Bring the light of a status lamp out through the floor of a sealed box.

The box belongs to a pool cleaner and is under water to 2 m, which is 20 kPa. Datum is the outside of its floor. A hole there, 4.3 mm across, narrows to 4.17 mm and ends 7 mm in, at the top of a boss. The circuit board's underside is 27 mm in, and the red and green lamp on it stands up to 1.5 mm tall, right over the hole.

Outside, keep within 8 mm of the hole's centre and 6 mm of the floor: a rubber button is next to it, and the box is set down on runners.

The joint must stay watertight for years in chlorinated water, with no separate seal. The part is fitted from outside. We build 40,000 a year.

The part is a window and a light guide in one. Clear polycarbonate carries the light, resists knocks when the machine is set down, and moulds in one shot.

The rod is 25 mm long, so it ends 2 mm below the board: close to the lamp, with 0.5 mm left so that the two don't touch. It starts at 4.2 mm across and tapers to 3.7 mm. The taper lets it out of the mould and leaves about 0.05 mm all round in the hole, a thin gap for glue along 7 mm.

The head is 7.6 mm across and 1.5 mm thick, and stays outside. It sets the depth and covers the glued joint. Water pressure pushes it against the floor, so the glue is pressed and not peeled. Its outer edge is rounded.

The mould parts under the head and is gated at the head's rim, which keeps the gate mark off both optical faces.

The part in CadQuery (millimetres):

```python
"""Light pipe."""

import cadquery as cq

BOX_Z = 20
LAMP_D = 4.2
BOARD_Z = 47

long = BOARD_Z - 2 - BOX_Z
pipe = (
    cq.Workplane("XZ")
    .polyline([(0, -1.5), (3.75, -1.5), (3.8, 0), (LAMP_D / 2, 0), (LAMP_D / 2 - long / 104, long), (0, long)])
    .close()
    .revolve(360, (0, 0), (0, 1))
    .faces("<Z")
    .edges()
    .fillet(0.5)
)

result = pipe
```
